Here is the backbone for the rear blade of a scrubber's suction bar. The rail holds a rubber blade against its rear face and leads the water to a suction pipe in the middle.

Datum is the pipe's axis; the pipe is 40 mm outside. The rail's tips must lie 378 mm either side and about 147 mm ahead, just behind the drive wheels. Above is an aluminium plate; below, 38 mm lower, a thin aluminium sheet closes the channel. Both get welded to the rail, and to a second rail that stands ahead of the pipe and carries the front blade. The upper plate's rear edge is 37 mm behind the datum in the middle and 77 mm ahead of it at 328 mm to the side.

Cleaners change the blade from behind, by hand, with M5 thumb screws. Drag is about 60 N. Always wet, with detergent. 1,000 a year.

Water has to run toward the pipe while the machine moves, so the rail is a shallow V whose limbs sweep forward by 20°. The last 83 mm at each end turns forward more steeply, by another 27°, to reach the tips behind the wheels.

I bend it from a strip of 5052, 3 mm thick and 38 mm high, which welds to both neighbours and needs no coat in water. With plate, sheet and the front blade's rail it forms a box, so 60 N of drag is no concern for the strip itself.

The middle is rounded to 110 mm. That keeps the blade free of a kink, and the rail's inner face still passes the pipe by about 0.5 mm.

Six pressed-in M5 nuts, 22 mm above the lower edge, take the thumb screws from behind, so a blade comes off without tools.

CAD program (OpenSCAD, mm):

```openscad
// Rear rail. The pipe's axis stands at x = 0, y = 285.5; -y is ahead, and z = 0 is the floor, with the suction bar drawn raised.

$fn = 96;

NUT5 = 6.4;
FRAME_T = 3;
BAR_TOP = 104;
BAR_T = 8;
REAR_RAIL = [[-378, 138], [-322, 199, 20], [0, 316, 110], [322, 199, 20], [378, 138]];  // its rear face
RAIL_Z = [58, BAR_TOP - BAR_T];
REAR_BLADE_SCREWS = [0.2, 0.48, 0.9];  // shares of the way from the middle bend to the outer one
SCREW_Z = 80;
BEND_STEPS = 24;
eps = 0.1;

function xy(p) = [p.x, p.y];
function left_of(a, b) = [a.y - b.y, b.x - a.x] / norm(xy(b) - xy(a));
function angle_of(v) = atan2(v.y, v.x);
function reversed(v) = [for (k = [len(v) - 1 : -1 : 0]) v[k]];

// The arc at a right-hand bend p between a and b, moved inwards by inset.
function bend(a, p, b, inset) =
    let (
        m = left_of(a, p),
        n = left_of(p, b),
        centre = xy(p) - (m + n) * p[2] / (1 + m * n),
        from = angle_of(m),
        to = angle_of(n)
    )
    [for (k = [0 : BEND_STEPS])
        let (w = from + (to - from) * k / BEND_STEPS)
        centre + (p[2] - inset) * [cos(w), sin(w)]];

// One face of the bent sheet, that far ahead of the line.
function face(line, inset) =
    let (last = len(line) - 1)
    [
        xy(line[0]) - inset * left_of(line[0], line[1]),
        for (k = [1 : last - 1]) each bend(line[k - 1], line[k], line[k + 1], inset),
        xy(line[last]) - inset * left_of(line[last - 1], line[last])
    ];

module bent(line, t, span) {
    translate([0, 0, span[0]])
        linear_extrude(span[1] - span[0])
            polygon(concat(face(line, 0), reversed(face(line, t))));
}

module screw_holes(a, b, shares, z) {
    for (side = [0, 1], s = shares) {
        p = xy(a) + (xy(b) - xy(a)) * s;
        mirror([side, 0, 0])
            translate([p.x, p.y, z])
                rotate([0, 90, angle_of(left_of(a, b))])
                    translate([0, 0, -FRAME_T - eps])
                        cylinder(d = NUT5, h = FRAME_T + 2 * eps);
    }
}

difference() {
    bent(REAR_RAIL, FRAME_T, RAIL_Z);
    screw_holes(REAR_RAIL[2], REAR_RAIL[3], REAR_BLADE_SCREWS, SCREW_Z);
}
```
